A mirror frame hangs between two posts, and this piece joins each side of it to a pivot shaft. Datum: the pivot axis, and the plane where the piece rubs on a bush flange 18 mm across. The post is 1 mm outside that plane.

- Shaft: 9.8 mm across, with a 5.9 mm spigot 2 mm long reaching inward from the datum plane. The two become one unit.
- Frame: its side is 3 mm inside the datum plane and its back 9 mm behind the axis. The edge where they meet is rounded to 1 mm. A flat pad on the back is 60 mm high, centred on the axis, and 19 mm wide.
- Two 3 mm round-head screws enter the pad from behind, 14 mm above and below the axis and 12.5 mm inside the datum plane.
- The frame comes in from the front with its upper screws already started, and is lowered into place.
- Load: 210 N down at the screws, 580 N of clamping on the flange.
- Dry indoor use. 400 a year.

A simple angle does the job: a cheek beside the frame and a flap behind it. At 400 a year a press tool wouldn't pay, so it is laser-cut from 2 mm mild steel S235 and bent once. It is welded to the shaft and then zinc-plated.

The 2 mm cheek fills the space beside the frame and leaves 1 mm of play. Its 6 mm hole takes the spigot, and 4 mm of metal, two thicknesses, separates it from the bend. The outer bend radius trims the flat face a little at the flange's rear edge.

The flap is 40 mm high and laps the frame by 16 mm. Its two 3.4 mm slots are open at top and bottom, with rounded lead-ins. The upper screws drop into the upper slots as the frame is lowered, and the frame hangs there while the lower ones are driven. The upper screw then carries the downward load. The lower slot stops the frame lifting.

The model, in FreeCAD:

```python
"""Pivot bracket. The cheek's friction face is z = 0, with z outward along the pivot axis, x to the rear and y upright in use; the flap reaches inward at the frame's back. The frame hooks into its upper slot."""

import FreeCAD as App
import Part
from FreeCAD import Vector

FRAME_W = 240
FACE = 26
BACK = 9
REBATE_W = 7
LAND = FACE - REBATE_W
SCREW_HOLE = 3.4
BRACKET_L, BRACKET_T, BEND_R, BRACKET_CORNER_R = 40, 2, 2, 2
FLAP_W, FRAME_PLAY = 16, 1  # the flap laps the frame's back; play: between the frame and each cheek
SCREW_SPAN = 28
BRACKET_SCREW_IN = LAND / 2
FLANGE_D = 18
SPIGOT_HOLE = 6
CHEEK = FRAME_W / 2 + FRAME_PLAY + BRACKET_T

edge, heel = FRAME_W / 2 - CHEEK, BACK + BRACKET_T
profile = [(-FLANGE_D / 2, 0), (-FLANGE_D / 2, -BRACKET_T), (BACK, -BRACKET_T), (BACK, edge - FLAP_W),
           (heel, edge - FLAP_W), (heel, 0)]
points = [Vector(x, -BRACKET_L / 2, z) for x, z in profile]
bracket = Part.Face(Part.makePolygon(points + points[:1])).extrude(Vector(0, BRACKET_L, 0))
for corner, radius in (
    (Vector(BACK, 0, -BRACKET_T), BEND_R),
    (Vector(heel, 0, 0), BEND_R + BRACKET_T),
):
    bend = [e for e in bracket.Edges if (e.CenterOfMass - corner).Length < 0.01]
    bracket = bracket.makeFillet(radius, bend)

slots = []
slot_z, slot_r = edge - BRACKET_SCREW_IN, SCREW_HOLE / 2
for side in (-1, 1):
    end, mouth = side * SCREW_SPAN / 2, side * (BRACKET_L / 2 + SCREW_HOLE)
    low, high = Vector(BACK, end, slot_z - slot_r), Vector(BACK, end, slot_z + slot_r)
    arc = Part.Arc(low, Vector(BACK, end - side * slot_r, slot_z), high).toShape()
    sides = Part.makePolygon([
        high,
        Vector(BACK, mouth, slot_z + slot_r),
        Vector(BACK, mouth, slot_z - slot_r),
        low,
    ])
    slots.append(Part.Face(Part.Wire([arc] + sides.Edges)).extrude(Vector(BRACKET_T, 0, 0)))
bracket = bracket.cut(slots)

corners = []  # corners and lead-ins
for e in bracket.Edges:
    c = e.CenterOfMass
    at_end = abs(abs(c.y) - BRACKET_L / 2) < 0.01
    on_flange = abs(c.x + FLANGE_D / 2) < 0.01
    across_flap = abs(c.x - (BACK + heel) / 2) < 0.01 and c.z < edge - BEND_R
    if at_end and (on_flange or across_flap):
        corners.append(e)
bracket = bracket.makeFillet(BRACKET_CORNER_R, corners)
bracket = bracket.cut(Part.makeCylinder(SPIGOT_HOLE / 2, BRACKET_T, Vector(0, 0, -BRACKET_T)))

result = bracket
Part.show(result)
```
